- Job: prop the rear of a welded bracket that carries an X-ray head above a pivot.
- Datum: the pivot axis, X rearward and Y up. Everything lies in one vertical plane.
- Front neighbour: an upright 30 × 30 mm tube, rear face at X 10. A cross tube joins its inner side up to Y 67.
- Rear neighbour: an upright 30 × 30 mm tube, front face at X 314, lower end at Y 188.
- Another upright, centred at X 128, ends at Y 188; pass below it.
- Load: when the head is jammed against a ceiling, 1.1 kN vertically at the rear end.
- All neighbours are weldable 2 mm wall steel.
- Indoor use. 80 a year.

The two uprights stand 304 mm apart, and the rear one ends well above the front one's foot. A straight tube rising at about 20.6 degrees joins them and stays clear of the middle upright.

It meets the front tube at height 92 and the rear one at 206. Its mitred end is 32 mm high, so at the rear it starts about 2 mm above the post's lower end, and the whole joint lands on metal.

Taken alone as a cantilever, it sees 1.1 kN × 0.304 m = 334 N m. On a 30 × 30 × 2 mm tube that is about 185 MPa, which S355 bears even without help from the rest of the frame.

The section matches the uprights in width, so the sides lie flush for welding. Both ends are cut vertical, at one saw setting, and there is nothing else to machine.

CAD program (build123d, mm):

```python
"""Head stay, drawn lying along X from the middle of its front end. In the bracket that point is at X 10, Y 92 from the pivot axis, and the tube rises rearward at 20.6 degrees."""

import math
from collections import namedtuple
from build123d import *

Section = namedtuple("Section", "wide deep wall corner")  # wide lies in the plane of the mitres; wall 0 is solid bar
Member = namedtuple("Member", "section length start end place")  # a sawn length with its two mitres


def polar(radius, angle, centre=(0, 0)):
    return centre[0] + radius * math.cos(math.radians(angle)), centre[1] + radius * math.sin(math.radians(angle))


def heading(a, b):
    return math.degrees(math.atan2(b[1] - a[1], b[0] - a[0]))


def member(section, a, b, cut_a=None, cut_b=None):
    """A length of stock whose centre line runs from a to b; the cuts lie at these angles in the frame, or square."""
    way = heading(a, b)
    start, end = (0 if cut is None else 90 - (cut - way) % 180 for cut in (cut_a, cut_b))
    return Member(section, math.dist(a, b), start, end, Pos(*a) * Rot(0, 0, way))


TUBE = Section(30, 30, 2, 4)
HALF_TUBE = TUBE.wide / 2
HEAD_POST_X = -5
CAGE_REAR = 329
HEAD_STAY = member(TUBE, (HEAD_POST_X + HALF_TUBE, 92), (CAGE_REAR - HALF_TUBE, 206), 90, 90)
cut = HEAD_STAY

wide, deep, wall, corner = cut.section
with BuildPart() as part:
    with BuildSketch(Plane.YZ.offset(-wide)):
        if wall:
            RectangleRounded(wide, deep, corner)
            RectangleRounded(wide - 2 * wall, deep - 2 * wall, corner - wall, mode=Mode.SUBTRACT)
        else:
            Rectangle(wide, deep)
    extrude(amount=cut.length + 2 * wide)
    split(bisect_by=Plane((0, 0, 0), z_dir=(*polar(1, -cut.start), 0)), keep=Keep.TOP)
    split(bisect_by=Plane((cut.length, 0, 0), z_dir=(*polar(1, -cut.end), 0)), keep=Keep.BOTTOM)

result = part.part
```
